- A thumb presses it to slide a lock's bolt 3 mm inward. Datum: on the axis, z outward, y up.
- Housing: round room 18.6 mm wide, mouth at z 13.05, floor at z 6.65. Above and below, channels 6.2 mm wide run inward at 9 mm radius and widen to 9.65 mm behind a step at z 0.2.
- Spindle: 14.8 mm round, ends at z 8.5, fitted after the button; it has 3.4 mm wide slots above and below, which narrow inward of z 0.5 to 3.1 mm above and 2.9 mm below.
- A 9.53 mm shackle leg crosses the axis sideways at z 0.5.
- Bolt: its face waits at z −2.26, 2.66 mm wide and reaching y ±6.8. It pushes back with 8 to 14 N.
- With a wrong code the bolt is blocked, and the thumb may press with 150 N.
- It must stay in without separate fasteners. Outdoors; 200,000 a year.

Injection-moulded acetal suits a part that must snap in, slide and resist rain. The face is 17.5 mm across and stands 1 mm proud. Its skirt ends at z 9.65, so it meets the housing's floor after exactly 3 mm.

Two legs, 6 mm wide and 1.2 mm thick, run in the channels. Their barbs overlap the step by 0.5 mm. Once the spindle is in, it lies 0.25 mm inside the legs, so they cannot bend far enough to let go.

Two stalks reach past the shackle leg to the bolt. Centred at y ±5.75 and 1.6 mm high at the root, they clear the leg by about 0.3 mm. Draft brings their tips to about 2.0 x 1.3 mm, where 150 N gives 27 MPa. Buckling is the nearer limit: 14.7 mm long and about 1.5 mm thick, each stalk bears some 150 N, twice its share, but only while friction keeps its tip from sliding on the bolt. The mould parts at the barbs, and one core forms the gaps between the legs. The gate sits on the free end of a leg.

The part in OpenSCAD (millimetres):

```openscad
// Button. Origin: on the axis, level with the catching faces of the barbs.

$fn = 96;

LEG_X = 30; // half the leg centres, and the radius of the bow
ROD_D = 9.525; // 3/8 inch bar
DIALS = 4;
PITCH = 7;
PACK_START = -11;
DIAL_GAP = 0.1;
DISC_D = 18;
DISC_EDGE = 0.6;
BUTTON_HOUSING_L = 25.5;
BORE = 15;
BUTTON_PROUD = 1;
BUTTON_L = 4.4;
BUTTON_T = 1.6;
WALL = 1.2;
// two barbed legs guide it and keep it in
GUIDE_W = 6;
BARB_X = 29.5;
BARB_L = 2.2;
BARB_H = 0.65;
// two stalks push the bolt; under a blow they give way before the parts that block it do
STALK_W = 2.3;
STALK_H = 1.6;
STALK_Z = 5.75;
CATCH = 2;
CORNER_R = 0.5;
PLAY = 0.3;
GUIDE_DRAFT = 0.5;
EDGE = 0.3;
GUIDE_SLOPE = tan(GUIDE_DRAFT);
RIGHT_MOUTH = PACK_START + DIALS * PITCH + DIAL_GAP / 2;
NOSE_X = LEG_X - ROD_D / 2 + CATCH; // the bolt's latching edge
BUTTON_FACE = RIGHT_MOUTH + BUTTON_HOUSING_L + BUTTON_PROUD;
GUIDE_L = BUTTON_FACE - BUTTON_L - BARB_X;

radius = (DISC_D - PLAY) / 2;
face = BUTTON_FACE - BARB_X;
back = face - BUTTON_T;
inside = radius - WALL;
eps = 0.01;

// arc of radius r that rounds corner p on the way from a to b
function fillet(a, p, b, r) =
    let (
        u = (a - p) / norm(a - p),
        v = (b - p) / norm(b - p),
        half = acos(u * v) / 2,
        centre = p + (u + v) / norm(u + v) * r / sin(half),
        first = p + u * r / tan(half) - centre,
        start = atan2(first[1], first[0]),
        sweep = -sign(cross(u, v)) * (180 - 2 * half),
        steps = ceil($fn / 4)
    )
    [for (i = [0:steps]) let (t = start + sweep * i / steps) centre + r * [cos(t), sin(t)]];

module shell() {
    back_corner = [inside - back * GUIDE_SLOPE, back];
    skirt_end = [inside + BARB_L * GUIDE_SLOPE, -BARB_L];
    face_corner = [radius - face * GUIDE_SLOPE, face];

    rotate_extrude()
        polygon([
            [0, face],
            [0, back],
            each fillet([0, back], back_corner, skirt_end, EDGE),
            skirt_end,
            [radius - EDGE, -BARB_L],
            [radius + BARB_H, -CORNER_R],
            [radius + BARB_H, 0],
            [radius, 0],
            each fillet([radius, 0], face_corner, [0, face], DISC_EDGE),
        ]);
}

// all of the skirt but two legs
module gap() {
    rotate([90, 0, 0])
        linear_extrude(2 * BORE, center = true)
            offset(r = EDGE)
                offset(delta = -EDGE)
                    polygon([
                        [GUIDE_W / 2, GUIDE_L],
                        [GUIDE_W / 2 - BORE * GUIDE_SLOPE, GUIDE_L - BORE],
                        [GUIDE_W / 2 + BORE * (1 - GUIDE_SLOPE), GUIDE_L - BORE],
                        [GUIDE_W / 2 + BORE * (1 - 2 * GUIDE_SLOPE), GUIDE_L],
                    ]);
}

module stalks() {
    length = back + BARB_X - NOSE_X;
    taper = 2 * length * GUIDE_SLOPE;

    for (y = [-STALK_Z, STALK_Z])
        translate([0, y, back + eps])
            mirror([0, 0, 1])
                linear_extrude(length + eps, scale = [1 - taper / STALK_W, 1 - taper / STALK_H])
                    square([STALK_W, STALK_H], center = true);
}

module button() {
    difference() {
        shell();
        gap();
        mirror([1, 0, 0]) gap();
    }
    stalks();
}

button();
```
